- Function: lower half of a robot's shank, from the ankle drive up to the knee half.
- Datum: middle of the ankle axis; x along it, y backward, z up.
- Ankle drive: horn and idler faces 41.5 mm apart, 22 mm across, eight M2 threads on a 16 mm circle, the first 22.5 degrees from vertical, with bosses up to 7.7 mm across. Its tail points up and sweeps a 40 mm radius.
- Knee half: a flat face at z 45, y -27 to -2, with 2.7 mm holes at x ±15, y -22 and -7. Its screws come from above.
- A block turns with the foot. Its upper front edge is 21 mm behind the axis and 38.8 mm above it. On its front face stand two button screw heads, 4.7 mm across and 1.4 mm high, at x ±8.5 and 35.8 mm above the axis. The foot goes 30 degrees toes down and 65 up.
- Peak torque 3.4 N m at the ankle and 5.2 N m at the knee, 76 mm above it; landing 60 N.
- Yearly need: eight, for dry indoor play.

The block behind the ankle decides this shape. With the toes 30 degrees down, its edge swings to 1.2 mm ahead of the axis, 44 mm up, level with the web. So the web ends 2 mm ahead of the axis, and 0.8 mm is left. The two screw heads below that edge come closer: they pass the web's lower rear corner by about 0.6 mm, which still clears.

The web's inner face is 43 mm from the axis. The drive's tail sweeps 40 mm, which leaves 3 mm for nuts 1.5 mm high. They are self-clinching M2.5 nuts in four 4.2 mm holes, since no spanner reaches in once the drive is there.

The part is a U of 2 mm 5052-H32, laser-cut and folded, 41.7 mm wide inside. The nut holes end 1.75 mm from the bends, where twice the sheet, 4 mm, is usual, and folding would pull them oval. So they are laser-cut at 3 mm and drilled out to 4.2 mm after folding, before the nuts are pressed in. Its cheeks are taller than the gap, so the brake needs a gooseneck punch. Rounds of 12.5 mm radius surround the axis, each with an open 8 mm slot that slides over the boss and six screw holes. Each cheek also has a 14 mm window.

CAD program (FreeCAD, mm):

```python
"""Ankle fork, drawn upside down: the origin is the middle of the ankle axis, but z points down the leg, so the web lies at z -43 to -45."""

import math
import FreeCAD as App
import Part
from FreeCAD import Vector

# RX-28 case and horn
face = 20.75  # from the middle to the faces of horn and idler
horn = 22
circle = 16  # of the eight horn holes
thread = 2

SHEET, BEND = 2, 2  # every bracket's thickness and inside radius
PLAY = 0.1
CLEAR = {2: 2.2, 2.5: 2.7, 3: 3.2}
CLINCH_HOLE = 4.2  # for M2.5 self-clinching nuts
PILOT = 8  # hole or slot that takes a horn's boss
HORN_ANGLES = [22.5 + 45 * k for k in range(8)]
SLOTTED_ANGLES = HORN_ANGLES[1:-1]
ANKLE_REACH = 43
SMALL_CHEEK = 12.5
SHANK_WEB = (-27, -2)
SHANK_BOLTS = [(x, y) for x in (-15, 15) for y in (-22, -7)]  # close to the cheeks, whose pull they take
THROUGH = 200  # each way


def on_circle(angles):
    return [(circle / 2 * math.sin(math.radians(a)), circle / 2 * math.cos(math.radians(a))) for a in angles]


def cross_holes(points, diameter):
    """Cylinders along x through points (y, z)."""
    return [Part.makeCylinder(diameter / 2, 2 * THROUGH, Vector(-THROUGH, y, z), Vector(1, 0, 0)) for y, z in points]


def trough(width, bottom, top, radius):
    """A block along y, whose two lower long edges are rounded."""
    block = Part.makeBox(width, 60, top - bottom, Vector(-width / 2, -30, bottom))
    edges = [e for e in block.Edges
             if abs(e.CenterOfMass.z - bottom) < 1e-6 and abs(e.CenterOfMass.y) < 1e-6]
    return block.makeFillet(radius, edges)


def channel(inside, floor, top):
    """A folded U, whose web has its inner face at floor."""
    outer = trough(inside + 2 * SHEET, floor - SHEET, top, BEND + SHEET)
    return outer.cut(trough(inside, floor, top + 1, BEND))


def cheek(radius, web, reach):
    """A fork from the side: a disc on the axis, whose tangents run down to the edges of the web."""
    root = BEND + 1 - reach
    x = -THROUGH
    touch = []
    for y, hand in zip(web, (-1, 1)):
        angle = math.atan2(root, y) + hand * math.acos(radius / math.hypot(y, root))
        touch.append(Vector(x, radius * math.cos(angle), radius * math.sin(angle)))
    sides = Part.makePolygon([
        touch[0],
        Vector(x, web[0], root),
        Vector(x, web[0], -reach - SHEET),
        Vector(x, web[1], -reach - SHEET),
        Vector(x, web[1], root),
        touch[1],
    ])
    arc = Part.Arc(touch[1], Vector(x, 0, radius), touch[0]).toShape()
    profile = Part.Face(Part.Wire(sides.Edges + [arc]))
    return profile.extrude(Vector(2 * THROUGH, 0, 0))


def horn_slot():
    """An open slot that slides over the horn's boss, and six screw holes."""
    x, r = -THROUGH, PILOT / 2
    arc = Part.Arc(Vector(x, -r, 0), Vector(x, 0, -r), Vector(x, r, 0)).toShape()
    sides = Part.makePolygon([Vector(x, r, 0), Vector(x, r, horn), Vector(x, -r, horn), Vector(x, -r, 0)])
    slot = Part.Face(Part.Wire([arc] + sides.Edges)).extrude(Vector(2 * THROUGH, 0, 0))
    return [slot] + cross_holes(on_circle(SLOTTED_ANGLES), CLEAR[thread])


in_fork = face + PLAY
cheek_windows = [(-7, -26)]

piece = channel(2 * in_fork, -ANKLE_REACH, SMALL_CHEEK + 1)
piece = piece.common(cheek(SMALL_CHEEK, SHANK_WEB, ANKLE_REACH))

cutters = horn_slot()
cutters += [Part.makeCylinder(CLINCH_HOLE / 2, 2 * THROUGH, Vector(x, y, -THROUGH)) for x, y in SHANK_BOLTS]
cutters += cross_holes(cheek_windows, 14)
for cutter in cutters:
    piece = piece.cut(cutter)

result = piece.removeSplitter()
Part.show(result)
```
